We need the top and sides of a portable mains appliance that weighs 3.7 kg and is lifted by this part. It works in damp air with some ozone.

It drops over a steel chassis 164 mm wide and 254 long, whose top lies 207 above the underside of its floor. The chassis' top corners are cut back by 3.5 mm. Take the middle of that underside as datum, y lengthwise and z up. M4 threads in each side of the chassis lie at (y, z) = ±119, 159; ±119, 42; and ±90, 8. They scatter by a few tenths, as the chassis is folded.

A carrying handle stands on top, on the centre line, held from below by two M6 screws at y = ±62.5 with 18 mm washers. It pulls upward with 120 N, shared equally. The sides must reach down to the floor. Quantity: 4,000 a year.

An inverted U in 0.9 mm stainless 304 covers top and both sides in one piece. Inside it is 164.2 mm wide, 0.2 more than the chassis. The inside bend radius is 3.5 mm, which the cut-back corners clear.

The handle sets the thickness. With 60 N a leg, the roof sees roughly 1.5 x 60 / (π x 0.9²) x 4 = 140 MPa, against about 205 at yield. The factor 4 is for an 18 mm washer on a roof this wide; a pull test must confirm it.

The legs are 208 mm long and the roof 166 wide, so on a press brake the first leg would swing into the punch during the second fold. I have the part stamped from strip, with both legs folded at once.

The side holes are 4.8 mm for M4, to take up the chassis' scatter, and the handle's are 6.4. The cover is 266 mm long, 6 past each end wall, and its lower corners are rounded to 2 mm.

CAD program (CadQuery, mm):

```python
"""Cover."""

import cadquery as cq

WIDTH, DEPTH, HEIGHT = 166, 266, 208
COVER_SHEET = 0.9
COVER_BEND = 3.5
COVER_CORNER = 2
OVERHANG = 6  # the cover projects past the end walls
M6_CLEAR = 6.4
COVER_HOLE = 4.8  # takes up the scatter of the chassis' bends
FLOOR = 10
HALF_D = DEPTH / 2 - OVERHANG
SCREW_IN = 8  # from the chassis edge to the cover screws
SIDE_SCREWS = [(side * y, z) for side in (-1, 1) for y, z in ((HALF_D - SCREW_IN, 169), (HALF_D - SCREW_IN, 52), (90, FLOOR + SCREW_IN))]
HANDLE_PITCH = 125

inside = (
    cq.Workplane("XY")
    .box(WIDTH - 2 * COVER_SHEET, DEPTH, HEIGHT - COVER_SHEET, centered=(True, True, False))
    .edges("|Y and >Z")
    .fillet(COVER_BEND)
)
side_holes = (
    cq.Workplane("YZ")
    .pushPoints([(y, z - FLOOR) for y, z in SIDE_SCREWS])
    .circle(COVER_HOLE / 2)
    .extrude(WIDTH, both=True)
)

cover = (
    cq.Workplane("XY")
    .box(WIDTH, DEPTH, HEIGHT, centered=(True, True, False))
    .edges("|Y and >Z")
    .fillet(COVER_BEND + COVER_SHEET)
    .cut(inside)
    .edges("|X and <Z")
    .fillet(COVER_CORNER)
    .cut(side_holes)
    .faces(">Z")
    .workplane(origin=(0, 0, HEIGHT))
    .rarray(1, HANDLE_PITCH, 1, 2)
    .hole(M6_CLEAR)
)

result = cover
```
